- Closes the deck hatch of a model yacht against spray and waves, and comes off for each battery change.
- Datum: the hatch's centre on the deck's top face; x aft, y to starboard.
- It goes over a coaming 143 x 109 mm, R9 corners, 4 mm high.
- On the coaming lies a foam seal 4 mm thick, to be squeezed by about a quarter.
- Threads for M3 nylon screws stand in the coaming at (±65, 0), (0, ±50.2) and (±50, ±50.2); each screw has a 7 mm sealing washer.
- Room on deck: 80 mm forward, 86 aft, 60 to starboard; a 3 mm cable cuts across the aft starboard corner, from (68, 65) to (91, 42).
- Sun, rain, fresh water.
- One a year.

A shallow lid with a turned-down rim sheds water outside the coaming. For one piece it is vacuum-formed from ABS, 1.6 mm thick, in a hollow tool, then trimmed at the rim and drilled. The walls lean by 4 degrees, so it leaves the tool, and the top edge is rounded to 3 mm.

The height follows from the seal. The top is 8.5 mm above the deck and its inner face 6.9, which leaves 2.9 mm over the coaming for 4 mm of foam. The rim stops 0.2 mm short of the deck, so the screws press on the seal and not on the rim.

At the rim it measures about 150 x 116 mm and clears the coaming by some 1.5 mm all round. The washers still sit on the flat, inside the rounded edge.

CAD program (OpenSCAD, mm):

```openscad
// Hatch cover.

$fn = 96;

HATCH_LENGTH = 150;
HATCH_WIDTH = 116;
HATCH_CORNER = 12;
HATCH_HEIGHT = 8.5;
HATCH_TAPER = 4;
HATCH_SKIN = 1.6;  // ABS as formed
HATCH_GAP = 0.2;  // under the rim, so that the cover bears on its gasket
HATCH_SCREWS = [
    [-65, 0], [65, 0],
    for (x = [-50, 0, 50], y = [-50.2, 50.2]) [x, y]
];  // white nylon
M3_HOLE = 3.4;

module cross_hole(d, length = 20) {
    cylinder(d = d, h = length, center = true);
}

// A corner of the hatch cover: a tapered post with a rounded top edge.
module hatch_corner(r, bottom, top, fillet) {
    steps = 24;
    x = r - (top - fillet - bottom) * tan(HATCH_TAPER) - fillet / cos(HATCH_TAPER);
    rotate_extrude()
        polygon([
            [0, bottom],
            [r, bottom],
            for (i = [0:steps])
                let (a = HATCH_TAPER + (90 - HATCH_TAPER) * i / steps)
                    [x + fillet * cos(a), top - fillet + fillet * sin(a)],
            [0, top]
        ]);
}

// The hatch cover as a solid, running on below its rim.
module hatch_form(inset = 0) {
    hull()
        for (x = [-1, 1], y = [-1, 1])
            translate([x * (HATCH_LENGTH / 2 - HATCH_CORNER), y * (HATCH_WIDTH / 2 - HATCH_CORNER), 0])
                hatch_corner(HATCH_CORNER - inset, -2, HATCH_HEIGHT - inset, 3 - inset);
}

difference() {
    hatch_form();
    translate([-HATCH_LENGTH / 2 - 1, -HATCH_WIDTH / 2 - 1, HATCH_GAP - 5])
        cube([HATCH_LENGTH + 2, HATCH_WIDTH + 2, 5]);
    hatch_form(HATCH_SKIN);
    for (at = HATCH_SCREWS)
        translate([at[0], at[1], HATCH_HEIGHT])
            cross_hole(M3_HOLE, 6);
}
```
